- Bottom half of a solar toy bulldozer; carries axles, drive and blade. Datum: ground midway between the axles; x aft, y across, z up, in mm.
- Upper half: meets it at z 12.5. Its screw bosses end at (-32, ±12, 28.5), (-2, 0, 34.5) and (39, ±15.8, 24); 2 x 10 screws enter from below.
- Axles: 2 mm, at x ±44, z 14.5. Rear hubs end at y ±27.9; a thumb pushes one inward with 45 N.
- Motor: 24.4 diameter, 12.3 long, axis x 25.3, z 19.5, front face y 0.8.
- Gear pin: 2 mm, x 35.3, z 19.5. Gears: y 2.1 to 9.6, the axle gear's 4.4 hub to 10.95.
- Motor cover: lands on z 19.5, 2 x 6 screws at (6, -3.5) and (48.5, -3.5).
- Blade shaft: 2 x 36, x -58, z 12.5; arms at y ±14.7.
- Lead socket: 6.6 x 6 x 4.5, mouth x 53.6, y -12, underside z 19.5; at its back an ear on each side, 1.2 thick, stands out 1.2.
- 60,000 a year.

So many parts have to be placed here that I let all of them drop in from above. The piece is then a tray in moulded ABS with 1.2 mm walls, and its seats need no slides.

The axles lie in 2.2 mm slots with a lead-in, in ears on the rim. At the rear the ears reach out to y 27.65, which leaves 0.25 mm to the hubs. A 45 N push lands there, on a gusset, and a cross wall just behind the axle braces the ears.

Gearbox walls rise to z 19.5 and hold the lower halves of the motor's and the pin's seats, so the cover closes both on one flat plane.

The upper bosses end far above the floor, and a 10 mm screw cannot span that. Five hollow pillars therefore carry the screw heads up to them. Each has a 4.3 mm bore for head and driver, and a cup on top that centres the boss.

The part in CadQuery (millimetres):

```python
"""Lower body."""

import math
import cadquery as cq

WALL = 1.2
DRAFT = 2  # outer skins
RIB_DRAFT = 0.6  # ribs, bosses and bores
LEAN, RIB_LEAN = math.tan(math.radians(DRAFT)), math.tan(math.radians(RIB_DRAFT))
SCREW_D = 2
SHORT_SCREW = 6
PILOT_D, CLEAR_D, BOSS_D = 1.6, 2.3, 4.4  # for the 2 mm screws
FAR = 120  # beyond every piece
AXLE_X = 44
TYRE_R = 14.5
AXLE_Z = TYRE_R
REAR_Y = 38.5
SEAT_D = 2.2
PIN_SEAT_D = 2.1
BAND_L = 4.5
HUB_BOSS_L = 10.6
END_PLAY = 0.25  # at each rear hub's boss
SEAM_Z = 12.5
BODY_SCREWS = [(-32, -12, 28.5), (-32, 12, 28.5), (-2, 0, 34.5), (39, -15.8, 24), (39, 15.8, 24)]  # where boss meets well
JACK_X, JACK_Y, JACK_Z = 53.6, -12, 19.5  # the socket's mouth, middle and underside
JACK_L, JACK_W, JACK_H, JACK_EAR, JACK_PLAY = 6.6, 6, 4.5, 1.2, 0.15
POLE_PITCH = 2
NOTCH_W = JACK_W + 2 * JACK_PLAY
FLOOR_Z = 4.5
TUB_TOP = [(-58, 19.2), (-52, 21.2), (51, 21.2), (55.2, 17.5)]
TUB_FOOT = [(-53.5, 17.5), (-49, 20.9), (48.5, 20.9), (52, 17.2)]
EAR_L, EAR_Z = 9, AXLE_Z + SEAT_D / 2  # slotted ears on the rim place the axles; the upper body only closes the slots
OUTRIGGER_Y, OUTRIGGER_W = REAR_Y - HUB_BOSS_L - END_PLAY, 5.6  # the rear ears reach out to the hubs and take their side thrust
BULKHEAD_X = JACK_X - JACK_L - JACK_PLAY  # the back of the cross wall that braces them, and that backs the socket
WELL_D, WELL_BORE = 6.7, 4.3
PIVOT_X, PIVOT_Z = -58, SEAM_Z
BUMPER_R, BUMPER_Y = 3.5, 19.5
ARM_Y = 14.7
ARM_T = 2.6
ARM_PLAY = 0.3
SHAFT_L = 36
MOTOR_D = 24.4
MOTOR_L = 12.3
MOTOR_BOSS_D = 6
MODULE = 0.5
PINION_TEETH = 10
WHEEL_TEETH = 30
CENTRES, IDLER_ANGLE = MODULE * (PINION_TEETH + WHEEL_TEETH) / 2, 30
IDLER_X, DECK_Z = AXLE_X - CENTRES * math.cos(math.radians(IDLER_ANGLE)), AXLE_Z + CENTRES * math.sin(math.radians(IDLER_ANGLE))
MOTOR_X, MOTOR_Y, MOTOR_PLAY = IDLER_X - CENTRES, 0.8, 0.15  # the can's front face, and the play behind it
GEAR_Y, GEAR_ROOM, GEAR_PLAY = MOTOR_Y + 0.1 + WALL, 7.5, 0.25  # between the gearbox walls
GEAR_W = 2.2
BAND_HUB_D = 4.4
GEAR_GAP, IDLER_WHEEL_AT = 0.9, 1  # beside the pinion and the axle gear, so that no end play lets them rub; where the idler's wheel begins on its hub
AXLE_GEAR_Y = GEAR_Y + GEAR_PLAY + IDLER_WHEEL_AT + GEAR_W + GEAR_GAP
PIN_L = 10.5
PIN_BOSS_W = 4.2
PIN_BOSS_T = 2.8
PAD_GAP = 1.4
SADDLE_Y, CRADLE_R = MOTOR_Y - 9.5, MOTOR_D / 2 + PAD_GAP
COVER_SCREWS = [(6, -3.5), (48.5, -3.5)]
SIDES = (-1, 1)


def together(pieces):
    """Several pieces on one stack, to be joined or cut at once."""
    stack = cq.Workplane()
    for piece in pieces:
        stack.add(piece)
    return stack


def turned(x, y, points):
    """A profile (r, z) turned about the upright axis at x, y."""
    return cq.Workplane("XZ", origin=(x, y, 0)).polyline(points).close().revolve(360, (0, 0, 0), (0, 1, 0))


def post(x, y, tip, root, d):
    """A round boss or core pin of diameter d at its tip, drafted toward its root."""
    return turned(x, y, [(0, tip), (d / 2, tip), (d / 2 + abs(root - tip) * RIB_LEAN, root), (0, root)])


def pilot(x, y, mouth, floor):
    """A blind hole for a tapping screw, with a lead-in."""
    r, neck = PILOT_D / 2 - 0.05, mouth + math.copysign(0.5, floor - mouth)
    return turned(x, y, [(0, floor), (r, floor), (r + abs(floor - neck) * RIB_LEAN, neck), (SCREW_D / 2 + 0.05, mouth), (0, mouth)])


def rib(x0, x1, y0, y1, tip, root):
    """A wall or block of these sizes at its tip, drafted toward its root."""
    length, width, grow = abs(x1 - x0), abs(y1 - y0), 2 * abs(root - tip) * RIB_LEAN
    return (
        cq.Workplane("XY", origin=((x0 + x1) / 2, (y0 + y1) / 2, tip))
        .rect(length, width)
        .workplane(offset=root - tip)
        .rect(length + grow, width + grow)
        .loft(ruled=True)
    )


def along(points, x0, x1):
    """A cross section (y, z), drawn out from x0 to x1."""
    return cq.Workplane("YZ", origin=(x0, 0, 0)).polyline(points).close().extrude(x1 - x0)


def bar(x, z, d, y0, y1):
    """A cylinder that lies across the vehicle."""
    return cq.Workplane(cq.Plane((x, y0, z), (1, 0, 1), (0, 1, 0))).circle(d / 2).extrude(y1 - y0)


def bumper(wall=0):
    """The round bar across the nose that houses the blade's shaft."""
    r, y = BUMPER_R - wall, BUMPER_Y - wall
    return (
        cq.Workplane("XY", origin=(PIVOT_X, 0, PIVOT_Z))
        .moveTo(0, -y)
        .lineTo(-r / 2, -y)
        .threePointArc((-r / 2 - r / 2 * math.sqrt(0.5), -y + r / 2 - r / 2 * math.sqrt(0.5)), (-r, -y + r / 2))
        .lineTo(-r, y - r / 2)
        .threePointArc((-r / 2 - r / 2 * math.sqrt(0.5), y - r / 2 + r / 2 * math.sqrt(0.5)), (-r / 2, y))
        .lineTo(0, y)
        .close()
        .revolve(360, (0, 0, 0), (0, 1, 0))
    )


def arm_slots(tip, root):
    """The ways for the blade's arms through the nose."""
    half, grow = ARM_T / 2 + ARM_PLAY, abs(root - tip) * LEAN
    return together(
        along([(y - half, tip), (y + half, tip), (y + half + grow, root), (y - half - grow, root)], -FAR, PIVOT_X + 4)
        for y in (-ARM_Y, ARM_Y)
    )


def shaft_bearers(root):
    """Ribs beside each arm, which hold the blade's shaft in the seam."""
    return together(rib(PIVOT_X - 2.6, PIVOT_X + 2.6, side * (ARM_Y - 3), side * (BUMPER_Y + 3), SEAM_Z, root) for side in SIDES)


def shaft_seat():
    return bar(PIVOT_X, PIVOT_Z, PIN_SEAT_D, -SHAFT_L / 2 - 0.2, SHAFT_L / 2 + 0.2)


def tub(wall=0):
    """The tray under the body; with a wall, the room in it."""
    rise = wall / (SEAM_Z - FLOOR_Z)
    foot = [(a + (c - a) * rise, b + (d - b) * rise) for (a, b), (c, d) in zip(TUB_FOOT, TUB_TOP)]
    plans = []
    for z, half in ((FLOOR_Z + wall, foot), (SEAM_Z, TUB_TOP)):
        half = [(x - math.copysign(wall * (1.15 if k in (0, 3) else 0.5), x), y - wall * (0.6 if k in (0, 3) else 1)) for k, (x, y) in enumerate(half)]
        points = [(x, -y) for x, y in half] + half[::-1]
        plan = cq.Sketch().polygon(points + points[:1]).vertices().fillet(3 - wall)
        plans.append(plan.moved(cq.Location((0, 0, z))))
    return cq.Workplane("XY").placeSketch(*plans).loft(ruled=True)


def lower_room():
    return (
        tub(WALL)
        .union(bumper(WALL))
        .cut(shaft_bearers(FLOOR_Z))
        .union(arm_slots(PIVOT_Z - BUMPER_R - 0.4, SEAM_Z + 1))
        .union(shaft_seat())
    )


def lower_wells():
    """Holes that open downward: the screw wells, and the cores of the cover's bosses."""
    wells = []
    for x, y, z in BODY_SCREWS:
        mouth = WELL_BORE / 2 + (z - FLOOR_Z) * RIB_LEAN
        wells.append(turned(x, y, [(0, FLOOR_Z), (mouth, FLOOR_Z), (WELL_BORE / 2, z - WALL), (CLEAR_D / 2, z - WALL), (CLEAR_D / 2, z), (0, z)]))
    return together(wells + [post(x, y, DECK_Z - SHORT_SCREW - WALL, FLOOR_Z, CLEAR_D) for x, y in COVER_SCREWS])


def drive_seats():
    """What the gearbox's two halves close on: the motor's can and boss, and the gear pin."""
    return [
        bar(MOTOR_X, DECK_Z, MOTOR_D + 0.2, SADDLE_Y - 1, SADDLE_Y + WALL + 1),
        bar(MOTOR_X, DECK_Z, MOTOR_BOSS_D + 0.1, MOTOR_Y - 1, GEAR_Y + 1),
        bar(IDLER_X, DECK_Z, PIN_SEAT_D, MOTOR_Y - 1, MOTOR_Y + PIN_L + 0.3),
    ]


def pin_boss(tip, root):
    """Thickens the gearbox's outer wall round the end of the gear pin."""
    outer = GEAR_Y + GEAR_ROOM
    return rib(IDLER_X - PIN_BOSS_W / 2, IDLER_X + PIN_BOSS_W / 2, outer + WALL / 2, outer + PIN_BOSS_T, tip, root)


def outrigger(side):
    """It reaches from a rear ear out to the hub's boss, on a gusset."""
    root, tip = side * (TUB_TOP[1][1] - WALL / 2), side * OUTRIGGER_Y
    return (
        along([(root, SEAM_Z), (tip, SEAM_Z), (tip, SEAM_Z - 0.6), (root, FLOOR_Z + WALL)], 0, FAR)
        .intersect(rib(AXLE_X - WALL / 2, AXLE_X + WALL / 2, -FAR, FAR, FLOOR_Z, SEAM_Z))
        .union(rib(AXLE_X - OUTRIGGER_W / 2, AXLE_X + OUTRIGGER_W / 2, root, tip - side * 0.03, EAR_Z, SEAM_Z))
    )


def jack_cradle():
    """Two cheeks on the cross wall, with slots for the socket's ears, the buttress on which it lies, and a tongue just aft of its mouth."""
    floor, tail, top = FLOOR_Z + WALL / 2, TUB_TOP[3][0], JACK_Z + JACK_H - 1
    inner, outer, wall = NOTCH_W / 2, NOTCH_W / 2 + WALL, BULKHEAD_X - WALL
    buttress = (
        cq.Workplane("XZ")
        .polyline([(wall, floor), (TUB_FOOT[3][0] - WALL / 2, floor), (tail - WALL / 2, SEAM_Z), (tail - WALL / 2, JACK_Z), (wall, JACK_Z)])
        .close()
        .extrude(FAR, both=True)
    )
    return (
        rib(wall, BULKHEAD_X, -outer, outer, top, floor)
        .union(together(rib(wall, JACK_X - 2.4, side * inner, side * outer, top, floor) for side in SIDES))
        .cut(rib(BULKHEAD_X, BULKHEAD_X + JACK_EAR + 2 * JACK_PLAY, -outer - 1, outer + 1, JACK_Z, top + 1))
        .cut(rib(wall - 1, BULKHEAD_X + 1, -POLE_PITCH, POLE_PITCH, JACK_Z + 1, top + 1))
        .cut(along([(-inner, top - 0.5), (inner, top - 0.5), (inner + 0.4, top), (-inner - 0.4, top)], BULKHEAD_X, JACK_X))  # lead-in
        .union(rib(tail - WALL, tail - 0.2, 0.2 - inner, inner - 0.2, JACK_Z, SEAM_Z))
        .union(rib(wall + 0.5, tail - WALL / 2, -0.5, 0.5, JACK_Z, floor).intersect(buttress))
        .translate((0, JACK_Y, 0))
    )


def axle_slot(x):
    """An axle slot, with a lead-in."""
    r = SEAT_D / 2
    return (
        cq.Workplane("XZ", origin=(x, 0, AXLE_Z))
        .moveTo(-r, 0)
        .threePointArc((0, -r), (r, 0))
        .lineTo(r, 0.8)
        .lineTo(r + 0.5, 1.3)
        .lineTo(-r - 0.5, 1.3)
        .lineTo(-r, 0.8)
        .close()
        .extrude(OUTRIGGER_Y + 1, both=True)
    )


floor, rim, behind = FLOOR_Z + WALL / 2, TUB_TOP[1][1], MOTOR_Y - MOTOR_L - MOTOR_PLAY
front, back, outer, rear = MOTOR_X - CRADLE_R - WALL, MOTOR_X + CRADLE_R + WALL, GEAR_Y + GEAR_ROOM, BULKHEAD_X + 1.5
hub_way, hub_end = BAND_HUB_D / 2 + 0.4, AXLE_GEAR_Y + BAND_L + GEAR_GAP
gearbox = together([
    rib(front, rear, GEAR_Y - WALL + 0.05, GEAR_Y - 0.05, DECK_Z, floor),
    rib(IDLER_X - 5, rear, outer + 0.05, outer + WALL, DECK_Z, floor),
    pin_boss(DECK_Z, floor),
    rib(front, back, SADDLE_Y, SADDLE_Y + WALL, DECK_Z, floor),
    rib(front, front + WALL, SADDLE_Y, GEAR_Y - 0.05, DECK_Z, floor),
    rib(back - WALL, back, SADDLE_Y, GEAR_Y - 0.05, DECK_Z, floor),
    *[rib(MOTOR_X + side * 2.5, MOTOR_X + side * 3.5, behind, behind - 6, SEAM_Z, floor) for side in SIDES],  # stops behind the can
    *[rib(BULKHEAD_X - WALL, BULKHEAD_X, y0, y1, EAR_Z, floor) for y0, y1 in ((0.7 - rim, GEAR_Y - WALL / 2), (outer + WALL / 2, rim - 0.7))],  # cross wall
    rib(BULKHEAD_X - WALL / 2, AXLE_X + hub_way + WALL, outer + WALL / 2, hub_end + WALL, EAR_Z, floor),  # backs it where the axle gear's hub passes
]).combine()
gearbox = gearbox.cut(together([*drive_seats(), along([(behind, SEAM_Z - 1), (behind, SEAM_Z), (behind - 0.6, SEAM_Z)], front, back)]))
gearbox = gearbox.cut(together([
    rib(AXLE_X - 1.35, AXLE_X + 1.35, MOTOR_Y - 1, GEAR_Y + 1, AXLE_Z - 1.4, DECK_Z + 1),  # axle and gear hub pass these walls freely
    rib(AXLE_X - hub_way, AXLE_X + hub_way, outer - 1, hub_end, AXLE_Z - hub_way, DECK_Z + 1),
]))

above_seam = cq.Workplane("XY", origin=(0, 0, SEAM_Z)).box(2 * FAR, 2 * FAR, FAR, centered=(True, True, False))
body = tub().union(bumper()).cut(above_seam).cut(lower_room())
body = body.union(together([gearbox, jack_cradle()]))
body = body.union(together(
    rib(end * AXLE_X - EAR_L / 2, end * AXLE_X + EAR_L / 2, side * (rim - WALL + 0.05), side * (rim - 0.1), EAR_Z, SEAM_Z)
    for end in SIDES for side in SIDES
))
body = body.union(together(outrigger(side) for side in SIDES))
body = body.cut(together(axle_slot(end * AXLE_X) for end in SIDES))
body = body.union(together(post(x, y, z + 0.8, floor, WELL_D) for x, y, z in BODY_SCREWS))
body = body.union(together(rib(x - 1, x + 1, y, math.copysign(rim - 0.7, y), SEAM_Z - 0.5, floor) for x, y, z in BODY_SCREWS if x > 0))  # webs to the side walls
body = body.union(rib(IDLER_X + PIN_BOSS_W / 2 - WALL, IDLER_X + PIN_BOSS_W / 2, outer + 2, BODY_SCREWS[-1][1] - 1, DECK_Z - 0.5, floor))  # and to the gear pin's boss
body = body.cut(together(
    turned(x, y, [(0, z), (BOSS_D / 2 + 0.15, z), (BOSS_D / 2 + 0.5, z + 1), (0, z + 1)]) for x, y, z in BODY_SCREWS
))  # cups that centre the upper body's bosses
body = body.union(together(post(x, y, DECK_Z, floor, BOSS_D) for x, y in COVER_SCREWS))
body = body.cut(together(pilot(x, y, DECK_Z, DECK_Z - SHORT_SCREW) for x, y in COVER_SCREWS))
body = body.cut(lower_wells())

result = body
```
